This is the positive end cap of a 2 kW xenon lamp, 2,000 a year. Datum: the end face of the lamp's quartz arm, positive away from the bulb, all on one axis.

- Arm: 19.4 mm in diameter. Graphite tape, 0.75 mm thick, lies round it from −18 to −6 and must be squeezed below 0.6 mm to hold the cap.
- Steel collar: bore 22.93 mm, pressed over the cap's mouth from −19 to −6.
- Glass seal: as wide as the arm, up to +6.5.
- Rod-to-lead joint: 8 mm across, +11 to +20, needs blown air.
- Lead: bulges to 9.2 mm up to +33, then a 5 mm tail that must be joined where a tool can reach.
- Supply ferrule: 9 mm in diameter, square to the axis at +31.5, its end 6.5 mm from the axis.
- Lamphouse cradle: takes a 12 mm pin, +42 to +52.

It carries 80 A and 4 N, at up to 230 °C.

One piece has to clamp glass, conduct 80 A and end in a pin. Free-cutting brass turned from bar does all three without tooling, and nickel plating protects it when hot.

The shell is 23 mm outside and 20.6 mm inside. That leaves 0.6 mm around the arm, less than the tape, so eight slits, 18 mm long, let the mouth spread over it as fingers. The collar's bore is 0.07 mm under the shell and closes the fingers, squeezing the tape to about 0.57 mm.

Four 9 mm square windows face the rod-to-lead joint. Behind them the bore steps down to 10 mm for the lead's bulge. A cone then guides the tail, which nobody can see during assembly, into a 5.3 mm hole through the pin, so that it can be soldered at the open end.

The ferrule's 9.1 mm pocket leaves 1.5 mm of metal to the 10 mm room. The pin is 11.95 mm across and runs from +38.5 to +55.5, past both sides of the cradle.

The part in FreeCAD (millimetres):

```python
"""Anode base. z runs from its mouth, away from the bulb; the brief's datum, the arm's end face, is at z = 19."""

from math import radians, tan

import FreeCAD as App
import Part
from FreeCAD import Vector

shell_d = 23
shell_edge = 1
anode_shell = 57.5
shell_bore, shell_depth, mouth_chamfer = 20.6, 43, 0.3
lead_in, lead_in_length = 0.4, 1.5  # in the base's mouth
lead_room_d, lead_room_depth, funnel_angle = 10, 8.5, 118  # room for the inner lead's cage; its cone guides the tail
taper_d, taper_length = 21, 9
window, window_start, window_count = 9, 28.5, 4
window_corner = 0.8  # left by the cutter
slit_width, slit_length, slit_count = 1.6, 18, 8
anode_slit_turn = 0
anode_turn = 45
pin_d, pin_length, edge_break = 11.95, 17, 0.4  # plated, the pin slides in the lamphouse's 12 mm yoke
lead_hole = 5.3
ferrule_d = 9
ferrule_at = 50.5
ferrule_floor, ferrule_hole = 6.5, ferrule_d + 0.1  # socket in the base
anode_pin_end = anode_shell + pin_length
lead_room_end = shell_depth + lead_room_depth
funnel_end = lead_room_end + (lead_room_d - lead_hole) / 2 / tan(radians(funnel_angle / 2))

origin = Vector(0, 0, 0)
z_axis = Vector(0, 0, 1)


def base(outline, rounds, slit_turn):
    """A slit and windowed shell; the outline runs from the shell's far end to the terminal's, and rounds gives its corners' radii."""
    section = [(lead_hole / 2, funnel_end), (lead_room_d / 2, lead_room_end), (lead_room_d / 2, shell_depth), (shell_bore / 2, shell_depth),
               (shell_bore / 2, lead_in_length), (shell_bore / 2 + lead_in, 0), (shell_d / 2 - mouth_chamfer, 0),
               (shell_d / 2, mouth_chamfer), *outline, (lead_hole / 2, outline[-1][1])]
    points = [Vector(r, 0, z) for r, z in section]
    shell = Part.Face(Part.makePolygon(points + points[:1])).revolve(origin, z_axis, 360)
    for (r, z), radius in rounds.items():
        corner = [e for e in shell.Edges
                  if isinstance(e.Curve, Part.Circle)
                  and abs(e.Curve.Radius - r) < 1e-4 and abs(e.Curve.Center.z - z) < 1e-4]
        shell = shell.makeFillet(radius, corner)

    opening = Part.makeBox(2 * shell_d, window, window, Vector(-shell_d, -window / 2, window_start))
    along_x = [e for e in opening.Edges if abs(e.tangentAt(e.FirstParameter).x) > 0.99]
    opening = opening.makeFillet(window_corner, along_x)
    for i in range(window_count // 2):
        shell = shell.cut(opening.rotated(origin, z_axis, i * 360 / window_count))

    slit = Part.makeBox(shell_d / 4, slit_width, slit_length, Vector(shell_d / 2 - shell_d / 8, -slit_width / 2, 0))
    slits = [slit.rotated(origin, z_axis, slit_turn + i * 360 / slit_count) for i in range(slit_count)]
    return shell.cut(slits)


anode_outline = [(shell_d / 2, anode_shell - taper_length), (taper_d / 2, anode_shell), (pin_d / 2, anode_shell),
                 (pin_d / 2, anode_pin_end - edge_break), (pin_d / 2 - edge_break, anode_pin_end)]

ferrule_socket = Part.makeCylinder(
    ferrule_hole / 2, shell_d, Vector(ferrule_floor, 0, ferrule_at), Vector(1, 0, 0)
).rotated(origin, z_axis, -anode_turn)

anode_base = base(anode_outline, {(taper_d / 2, anode_shell): shell_edge}, anode_slit_turn).cut(ferrule_socket)

result = anode_base
Part.show(result)
```
